The owner of a pool robot opens its lid by pressing this part with a thumb, at about 6 N; it forms the visible face of a rocking latch lever and lives in sun and pool water. With x across from the middle, y rearward and z up, the face continues the lid's line through (y, z) = (−119, 231), (−104, 250) and (−83, 263); below z 231 the lever's own nose carries on. The lever's front lies 2.8 mm behind that line and has two round sockets, 6.4 mm across, along y at x ±17, z 244, with floors at y −97 and 3.3 mm holes through them for 2.9 mm screws from behind. The lid's opening is 69 mm wide, and the part must swing 5.5° in it without rubbing. We need 60,000 a year.

Sun on a part that people look for points to ASA, coloured through and injection moulded. The face is a 2.5 mm skin on the given line, which leaves 0.3 mm to the lever behind it. I make it 66 mm wide, so 1.5 mm stays free on each side of the 69 mm opening while it swings. The upper corners have a 16 mm radius.

Two round posts, 6.0 mm across, stand back from the skin into the 6.4 mm sockets and bottom at y −97, so a thumb's push goes straight into the lever. Each has a 2.3 mm pilot hole, 8.2 mm deep, for the 2.9 mm screw; it stops short of the face. Posts, holes and side edges all draw along y, so the mould needs no slides. The gate sits on a side edge, hidden in the gap.

The model, in CadQuery:

```python
"""Button."""

import math
import cadquery as cq

WALL = 2.5  # of the mouldings, where no other is named
TAPER = 0.6
SMALL_PILOT = 2.3
SMALL_BOSS = 6.6
LATCH_FACE = [(-129, 214), (-119, 231), (-104, 250), (-83, 263)]  # y, z from the lever's nose to the button's top
LATCH_HALF = 33
BUTTON_SCREWS = (17, 244)  # x, z


def lean(height, draft):
    return height * math.tan(math.radians(draft))


def pegs(d, start, length, draft):
    """Round pegs at the button's screws, of diameter d at y = start, narrowing toward the front."""
    x, z = BUTTON_SCREWS
    peg = cq.Solid.makeCone(d / 2, d / 2 - lean(length, draft), length, cq.Vector(x, start, z), cq.Vector(0, -1, 0))
    return cq.Workplane(obj=peg).mirror("YZ", union=True)


def latch_strip(first, last, outer, inner):
    """A strip along the latch's face between two shares of its length and two depths."""
    face = cq.Edge.makeSpline([cq.Vector(y, z, 0) for y, z in LATCH_FACE])

    def under(t, depth):
        point, along = face.positionAt(t), face.tangentAt(t)
        return (point.x + along.y * depth, point.y - along.x * depth)

    shares = [first + (last - first) * k / 4 for k in range(5)]
    return [[under(t, depth) for t in shares] for depth in (outer, inner)]


def latch(first, last, outer, inner):
    """The strip, extruded across the whole width."""
    front, back = latch_strip(first, last, outer, inner)
    return (
        cq.Workplane("YZ")
        .moveTo(*front[0])
        .spline(front[1:], includeCurrent=True)
        .lineTo(*back[-1])
        .spline(back[-2::-1], includeCurrent=True)
        .close()
        .extrude(40, both=True)
    )


BUTTON_FROM = 0.29  # the share of the latch's face that is the lever's own nose
BUTTON_SEAT = -97  # y of the pads to which the button is screwed
CORNER = 16

top = LATCH_FACE[-1][1] + 0.3
low = latch_strip(0, BUTTON_FROM, 0, WALL)[0][-1][1] - 0.1

posts = latch(0.1, 1, 1, 22).intersect(pegs(SMALL_BOSS - 0.6, BUTTON_SEAT, 28, -0.5))

front = (
    cq.Workplane("XZ", origin=(0, -78, 0))
    .moveTo(-LATCH_HALF, low)
    .lineTo(LATCH_HALF, low)
    .lineTo(LATCH_HALF, top - CORNER)
    .tangentArcPoint((-CORNER, CORNER))
    .lineTo(CORNER - LATCH_HALF, top)
    .tangentArcPoint((-CORNER, -CORNER))
    .close()
    .extrude(44, taper=TAPER)
)

# pilot holes have their diameter at half their depth
button = (
    latch(BUTTON_FROM + 0.01, 0.985, 0, WALL)
    .intersect(front)
    .union(posts)
    .cut(pegs(SMALL_PILOT + lean(8.2, TAPER), BUTTON_SEAT, 8.2, TAPER))
    .cut(pegs(SMALL_PILOT + 2 * 0.5, BUTTON_SEAT, 0.5, 45))
)

result = button
```
